Design the collar that connects a round 355 duct to the EN 1506 standard with the rear panel of a cabinet fan. The duct slides over it and needs a 354 mm male end, roughly 50 mm of overlap and a positive stop; the panel is flat 0.9 mm steel sheet with a plain 355 mm hole, can be reached from both faces before assembly, and has about 120 mm of free depth behind it in the tightest ceiling void. It carries 0.694 m³/s of clean indoor air into the cabinet under up to 490 Pa of suction, must not let room air in round the hole, stays in place for the fan's life, and is needed 3,000 times a year.

A strip of 0.9 mm galvanised steel is laser cut, rolled into a hoop, butt-welded and swaged into the panel. No separate fasteners pierce the joint.

The swaged end grips the hole's edge all round. An 8 mm wide flange lies against the inside of the panel and a hollow bead against the outside, with the 0.9 mm sheet between them. The bead is also the duct's stop: at about 366 mm across it stands 6 mm proud of the 354 mm cylinder.

The collar stands 60 mm out from the panel. That leaves 54 mm beyond the bead, 47 mm of it straight, for the duct to overlap.

The free end turns inward on a 4 mm radius. This leads the duct on, stiffens the rim and puts the cut edge out of the fitter's way. The opening there is still 340 mm, so the air passes at 0.694 / 0.091 = 7.6 m/s.

CAD program (build123d, mm):

```python
"""Inlet spigot. Swaged into the panel's hole: a flange inside and the duct's stop bead outside grip the edge all round."""

from build123d import *

SHEET = 0.91
SPIGOT, SPIGOT_H, SPIGOT_BEND = 354, 60, 4  # EN 1506 male end for 355 duct, with 50 of overlap
INLET, SPIGOT_FLANGE, BEAD, BEAD_BEND = 355, 8, 2.5, 2  # the hole; the lands of flange and stop bead on its edge


def face_line(legs, thickness, start=(0, 0), heading=0):
    """The underside of bent sheet. Each leg is a flat and a bend; a positive angle turns toward the metal."""
    at, way = Vector(start), Vector(1, 0).rotate(Axis.Z, heading)
    with BuildLine(mode=Mode.PRIVATE) as line:
        for flat, radius, angle in legs:
            if flat:
                at = Line(at, at + way * flat) @ 1
            if angle:
                bend = JernArc(at, way, radius + thickness * (angle > 0), angle)
                at, way = bend @ 1, bend % 1
    return line.wire()


def bent(legs, thickness, start=(0, 0), heading=0):
    """The section of bent sheet."""
    under = face_line(legs, thickness, start, heading)
    with BuildSketch(mode=Mode.PRIVATE) as section:
        with BuildLine():
            add(under)
            offset(amount=thickness, side=Side.LEFT)
        make_face()
    return section.sketch


SPIGOT_FORM = [(SPIGOT_FLANGE, SHEET / 2, -180), (BEAD, BEAD_BEND, 180), ((INLET - SPIGOT) / 2 + BEAD - BEAD_BEND, BEAD_BEND, -90),
               (SPIGOT_H - 3 * (BEAD_BEND + SHEET) - SPIGOT_BEND, SPIGOT_BEND, 90), (2, 0, 0)]

with BuildPart() as spigot:
    with BuildSketch(Plane.XZ):
        add(bent(SPIGOT_FORM, SHEET, (INLET / 2 + SPIGOT_FLANGE, -SHEET), 180))
    revolve(axis=Axis.Z)

result = spigot.part
```
